Design the shaft that carries one rotor of a small drone. A gear below drives it; two plain bushes guide it; the rotor's hub sits on top and must come off with one small screw.

Datum: the underside of the gear's hub, heights upward.

- Gear: 4.1 mm long hub, bore 1.93 mm, pressed on. The rotor's lift must reach this hub from below.
- Bushes: bore 2.0 mm, at heights 4.2 to 7.2 and 17.6 to 20.6.
- Rotor hub: blind bore, 2.02 mm across, from 20.7 up to its floor at 28.6, which rests on the shaft's end. Above 24.4 the bore has a flat 0.73 mm from the axis.
- Screw: 1.2 mm, crossing the axis at height 25.6, square to that flat.
- Room below the gear: 7 mm.
- Load: 6.8 mN m, 0.6 N of lift, up to 6,000 rpm.
- Users touch it when they change a blade, and it must not rust.
- Need: 400,000 a year, four per drone.

At 400,000 a year, a pin with a head is a job for cold heading from wire, which wastes almost nothing. Stainless 304 heads well and doesn't rust.

- **Head:** 3.2 mm across and 0.8 mm thick. It bears on the gear's hub from below, so lift doesn't depend on the press fit.
- **Diameter:** ground to 1.96 mm, which gives 0.04 mm of running play in the bushes and 0.03 mm of grip in the gear, where a knurl holds it. A smooth shank would have only the 0.03 mm press to carry the gear's torque, and a bore moulded 0.03 mm too wide would leave none. So a straight knurl, rolled after grinding, runs from height 0.5 to 3.5. Its 20 ridges are 2.02 mm across and bite 0.045 mm into the bore's wall, or still 0.03 mm in that wide bore. It ends 0.7 mm below the lower bush, which it couldn't enter.
- **Length:** 28.6 mm above the head, up to the floor of the hub's bore, with a 0.35 mm chamfer to lead into gear, bushes and hub.
- **Flat:** 0.7 mm from the axis over the top 5 mm. It backs up the screw, which has less play and so takes the torque first.
- **Cross hole:** 1.25 mm, drilled through the flat at height 25.6. The screw passes freely and keeps the hub on.

The model, in build123d:

```python
"""Rotor shaft. The brief's datum, the underside of the gear's hub, lies at z = 24.9."""

import math
from build123d import *

DRAFT = 1.0
FINE = dict(d=1.2, length=5, head=2.3, pilot=0.95, clear=1.25, sink=2.5)  # a hub's cross screw
GEAR_HUB_Z = 24.9
SHAFT_D, SHAFT_TOP, SHAFT_HEAD = 1.96, 53.5, (3.2, 0.8)
SHAFT_FLAT = 0.7
SHAFT_FLAT_Z = 48.5
CROSS_Z = 50.5
KNURL_D, KNURL_DEPTH, KNURL_RIDGES = 2.02, 0.1, 20  # across the ridges, and from ridge to groove
KNURL_Z = (GEAR_HUB_Z + 0.5, GEAR_HUB_Z + 3.5)  # inside the gear's hub
FRONT = Plane.XZ  # x and z; offsets run toward -y


def lean(height, draft=DRAFT):
    return abs(height) * math.tan(math.radians(draft))


def oblong(x0, x1, y0, y1, r=0):
    return [(x0, y0, r), (x1, y0, r), (x1, y1, r), (x0, y1, r)]


def inset(points, by):
    """An outline of corners (u, v) or (u, v, radius), moved inward."""
    flat = [Vector(*p[:2]) for p in points]
    turn = math.copysign(1, sum(a.cross(b).Z for a, b in zip(flat, flat[1:] + flat[:1])))
    moved = []
    for k, p in enumerate(flat):
        a, b = (p - flat[k - 1]).normalized(), (flat[(k + 1) % len(flat)] - p).normalized()
        q = p + Vector(-a.Y - b.Y, a.X + b.X) * (turn * by / (1 + a.dot(b)))
        r = points[k][2] if len(points[k]) > 2 else 0
        moved.append((q.X, q.Y, r and max(r - by * math.copysign(1, turn * a.cross(b).Z), 0.15)))
    return moved


def outline(points, level, plane=Plane.XY):
    flat, ends = [Vector(*p[:2], level) for p in points], []
    for k, p in enumerate(flat):
        a, b = (flat[k - 1] - p).normalized(), (flat[(k + 1) % len(flat)] - p).normalized()
        r, half = points[k][2] if len(points[k]) > 2 else 0, math.acos(a.dot(b)) / 2
        ends.append((p + a * (r / math.tan(half)), r and p + (a + b).normalized() * (r / math.sin(half) - r), p + b * (r / math.tan(half))))
    edges = []
    for (start, middle, end), following in zip(ends, ends[1:] + ends[:1]):
        if isinstance(middle, Vector):
            edges.append(Edge.make_three_point_arc(*map(plane.from_local_coords, (start, middle, end))))
        edges.append(Edge.make_line(*map(plane.from_local_coords, (end, following[0]))))
    return Wire(edges)


def stack(levels, plane=Plane.XY):
    """Straight faces from outline to outline."""
    return Solid.make_loft([outline(points, level, plane) for level, points in levels], ruled=True)


def prism(points, start, end, draft=DRAFT, plane=Plane.XY):
    """The outline holds at start; with a positive draft it shrinks toward end."""
    if not draft:
        return Solid.extrude(Face(outline(points, start, plane)), plane.z_dir * (end - start))
    return stack([(start, points), (end, inset(points, lean(end - start, draft)))], plane)


def peg(at, start, end, d, draft=DRAFT, plane=Plane.XY):
    """A round boss or core pin, d across at start."""
    base = Plane(plane.from_local_coords((*at, start)), x_dir=plane.x_dir, z_dir=plane.z_dir * math.copysign(1, end - start))
    if not draft:
        return Solid.make_cylinder(d / 2, abs(end - start), base)
    return Solid.make_cone(d / 2, d / 2 - lean(end - start, draft), abs(end - start), base)


def shaft_profile(d=SHAFT_D):
    """Headed under the gear, and raised inside it for the knurl, whose ends are bevelled to lead into the bore."""
    head, low = SHAFT_HEAD[0] / 2, GEAR_HUB_Z - SHAFT_HEAD[1]
    knurl = [(d / 2, KNURL_Z[0]), (KNURL_D / 2, KNURL_Z[0] + 0.1), (KNURL_D / 2, KNURL_Z[1] - 0.1), (d / 2, KNURL_Z[1])]
    return [(0, low), (head - 0.2, low), (head, low + 0.2), (head, GEAR_HUB_Z), (d / 2, GEAR_HUB_Z), *knurl, (d / 2, SHAFT_TOP - 0.35), (d / 2 - 0.35, SHAFT_TOP), (0, SHAFT_TOP)]


def knurl_grooves():
    """Square V's between the ridges; they run out just past the ridges' ends."""
    deep, out = KNURL_D / 2 - KNURL_DEPTH, KNURL_D / 2 + 0.03
    groove = prism([(deep, 0), (out, deep - out), (out, out - deep)], KNURL_Z[0] - 0.1, KNURL_Z[1] + 0.1, 0)
    return [Rot(0, 0, 360 * k / KNURL_RIDGES) * groove for k in range(KNURL_RIDGES)]


with BuildPart() as shaft:
    with BuildSketch(Plane.XZ):
        Polygon(*shaft_profile(), align=None)
    revolve(axis=Axis.Z)
    add(knurl_grooves(), mode=Mode.SUBTRACT)
    add(prism(oblong(-SHAFT_D, SHAFT_D, -SHAFT_D, -SHAFT_FLAT), SHAFT_FLAT_Z, SHAFT_TOP, 0), mode=Mode.SUBTRACT)
    add(peg((0, CROSS_Z), SHAFT_D, -SHAFT_D, FINE["clear"], 0, FRONT), mode=Mode.SUBTRACT)

result = shaft.part
```
